The lower end of a bamboo flute pipe needs a cap that shields its end grain from knocks and damp, while leaving the bore open. The pipe is 21 mm outside with a 12 mm bore, and its last 9.5 mm are turned down to 17.3 mm. Nothing else stands within 10 mm of the pipe's side there, and the case leaves 30 mm below the pipe's end. The cap stays on for life and has to look finished from below. Make 12,000 a year.

A ring injection-moulded in ABS and glued on does this without any machining. Its socket is 17.5 mm at the floor, so 0.2 mm is left for glue, and opens to 17.7 mm at the rim so that the core draws out.

The floor is 2.5 mm thick and reaches in to a 12 mm hole, level with the pipe's bore. The end grain is covered and the bore stays open. With the 9.5 mm socket, that makes the ring 12 mm high.

Outside it measures 21.5 mm at the rim, a quarter of a millimetre proud of the pipe all round, which hides small errors in the turned shoulder. It narrows by 0.4 mm toward the foot as draft. The wall is close to 1.9 mm. The lower outside edge, which takes the knocks, is rounded to 2 mm.

The part in FreeCAD (millimetres):

```python
"""Foot ring."""

import FreeCAD as App
import Part
from FreeCAD import Vector

TAPER = 0.2
RING_D, RING_H, RING_R = 21.5, 12, 2
RING_BORE, RING_FLOOR = 17.5, 2.5
MAIN_BORE = 12

points = [
    Vector(MAIN_BORE / 2, 0, 0),
    Vector(RING_D / 2 - TAPER, 0, 0),
    Vector(RING_D / 2, 0, RING_H),
    Vector((RING_BORE + TAPER) / 2, 0, RING_H),
    Vector(RING_BORE / 2, 0, RING_FLOOR),
    Vector(MAIN_BORE / 2, 0, RING_FLOOR),
]
profile = Part.Face(Part.makePolygon(points + points[:1]))
ring = profile.revolve(Vector(0, 0, 0), Vector(0, 0, 1), 360)

# Round the outer bottom edge
bottom_edges = [e for e in ring.Edges if e.BoundBox.ZMax < 0.01]
outer_edge = max(bottom_edges, key=lambda e: e.Length)
ring = ring.makeFillet(RING_R, [outer_edge])

result = ring
Part.show(result)
```
